- Non-return flap in the filter basket of a pool cleaner: open while the pump draws, shut when it stops, so that debris stays in.
- It lies on the flat top of an inlet chimney, 2.5 mm thick. The opening is 28 mm front to back and 160 mm wide.
- Three holes, 5 mm across, lie 6 mm behind the opening's rear edge: one in the middle and one 60 mm to each side.
- The chimney's top reaches 5 mm past the opening in front and at the sides.
- Flow is about 15 m³/h upward; there is free space above.
- Chlorinated or salt water, sand and leaves. The owner rinses it with a hose.
- 30,000 a year.

The flap has to open with little loss and fall shut by itself. The stream passes the opening at 15 m³/h over 28 × 160 mm, or 0.93 m/s. Its dynamic pressure of about 430 Pa pushes with nearly 2 N. A 1.5 mm sheet of EPDM weighs only some 0.03 N in water, so it lifts readily. It is still denser than water and sinks back when the robot stands level. EPDM also stands chlorine.

The sheet is 45 × 170 mm and laps the opening by 5 mm in front and at the sides. The strip between the plugs and the opening bends as the hinge, so there is no pin to jam with sand.

Three plugs are moulded on. Their 6.4 mm heads are wetted, pushed through the 5 mm holes with a blunt pin, and spring open behind the wall, without screws or glue. They can't be pulled: when a head meets its hole, its tip is still 0.8 mm short of the wall's far side. The flap is pressed in a closed mould, and the soft plugs strip out of it.

The model, in build123d:

```python
"""Inlet flap. The non-return flap: the stream lifts it off the chimney.

x points forward from the robot's front axle, and z is the height over its treads.
The chimney's top is at z = 78, and its opening runs from x = -236 to x = -208."""

from build123d import *

Z = Vector(0, 0, 1)
THIN = 2.5
BARB = 0.7
INTAKE = (36, 160)  # the robot's intake under the chimney; it reaches 8 further back than the opening
PLUG_D = 5  # holes for the rubber plugs
BASKET_X = -226
CHIMNEY_TOP = 78


def level(z):
    return Plane.XY.offset(z)


def outline(corners, grow=0.0):
    """A face from corners (u, v) or (u, v, radius), with all sides moved out by grow."""
    points = [Vector(c[0], c[1]) for c in corners]
    turn = 1 if sum(a.cross(b).Z for a, b in zip(points, points[1:] + points[:1])) > 0 else -1
    ends = []
    for i, corner in enumerate(corners):
        a, b = (points[i] - points[i - 1]).normalized(), (points[(i + 1) % len(points)] - points[i]).normalized()
        out = (a + b).cross(Z) * (turn / (1 + a.dot(b)))
        point, convex = points[i] + out * grow, 1 if a.cross(b).Z * turn > 0 else -1
        r = max(corner[2] + convex * grow, 0.2) if len(corner) > 2 and corner[2] else 0
        run = r * abs(a.cross(b).Z) / (1 + a.dot(b))
        ends.append((point - a * run, point - out * (convex * r) + out.normalized() * (convex * r), point + b * run))
    edges = []
    for (start, middle, end), following in zip(ends, ends[1:] + ends[:1]):
        if (start - end).length > 1e-6:
            edges.append(Edge.make_three_point_arc(start, middle, end))
        if (following[0] - end).length > 1e-6:
            edges.append(Edge.make_line(end, following[0]))
    return Face(Wire(edges))


def rect(u0, u1, v0, v1, r=0):
    return [(u0, v0, r), (u1, v0, r), (u1, v1, r), (u0, v1, r)]


def turned(profile, at=(0, 0, 0), axis=Z):
    """A solid of revolution from corners (radius, height)."""
    plane = Plane(at, z_dir=axis)
    return Solid.revolve(Plane(at, x_dir=plane.x_dir, z_dir=-plane.y_dir) * outline(profile), 360, Axis(at, axis))


def rubber_plug(at, way, through):
    """A mushroom that is pushed through a hole in a wall and springs open behind it."""
    r = PLUG_D / 2
    return turned([(0, -0.5), (r - 0.15, -0.5), (r - 0.15, through + 0.1), (r + BARB, through + 0.1), (r + BARB, through + 0.9), (1.2, through + 3.5), (0, through + 3.5)], at, way)


FLAP_PLUGS = [(BASKET_X - INTAKE[0] / 2 + 2, y) for y in (-60, 0, 60)]

with BuildPart() as flap:
    with BuildSketch(level(CHIMNEY_TOP)):
        add(outline(rect(FLAP_PLUGS[0][0] - 6, BASKET_X + INTAKE[0] / 2 + 5, -INTAKE[1] / 2 - 5, INTAKE[1] / 2 + 5, 4)))
    extrude(amount=1.5)
    add([rubber_plug((x, y, CHIMNEY_TOP), -Z, THIN) for x, y in FLAP_PLUGS])

result = flap.part
```
